A vacuum chamber of 2.5 mm stainless sheet measures 305 x 280 mm outside, with 27.5 mm corner radii. Three hoops, 87 mm apart, must keep its flat walls from caving in under 0.101 MPa at 250 °C, with a factor of 2. Each hoop is made from two of the pieces you are to design, butt-welded to each other and welded to the wall, so 6,000 a year.

Between neighbouring hoops lies a heater 70 mm wide, which needs a few millimetres of play. Insulating board starts 10 mm off the wall and is grooved to sit on the hoops; they may stand up to 30 mm high.

Some lower pieces also carry the chamber. Leg plates are welded to their outer side edges, starting 85 mm below the chamber's mid-height, with about 110 N on each leg.

Each hoop carries 87 mm of wall, or 8.8 N/mm, and bends most at the corners. I cut it on edge from 4 mm stainless 304, 25 mm high, the same steel as the wall, so both grow alike when hot.

For a closed ring the corner moment is 8.8 × (199² − 170²) / 2, about 47 N·m; the radii are the corner's and the mean distance from the middle. Rib and wall together have 834 mm³, so the stress is 56 MPa, against about 120 MPa for hot 304. A rib 15 mm high would see about 140 MPa and fail.

The piece is half a hoop, split at mid-height. Two halves close on the chamber from above and below, so they touch it all round without the clearance a full ring needs to slide on. The straight sides run to 112 mm below the middle, which gives the legs 27 mm of flat edge.

The part in OpenSCAD (millimetres):

```openscad
// Rib. Half a hoop.

$fn = 192;

ROOM_W = 300;
ROOM_H = 275;
ROOM_R = 25;
WALL = 2.5;
PLATE_T = 4;
RIB_H = 25;

eps = 0.01;

// Outline that stands off the chamber's inside.
module round_room(by) {
    offset(r = ROOM_R + by)
        square([ROOM_W - 2 * ROOM_R, ROOM_H - 2 * ROOM_R], center = true);
}

// A ring round the chamber, between two distances from its inside.
module hoop(inner, outer, length) {
    linear_extrude(height = length)
        difference() {
            round_room(outer);
            round_room(inner);
        }
}

module rib() {
    outer = WALL + RIB_H;
    intersection() {
        hoop(WALL, outer, PLATE_T);
        translate([-ROOM_W / 2 - outer - eps, 0, -eps])
            cube([ROOM_W + 2 * outer + 2 * eps, ROOM_H / 2 + outer + eps, PLATE_T + 2 * eps]);
    }
}

rib();
```
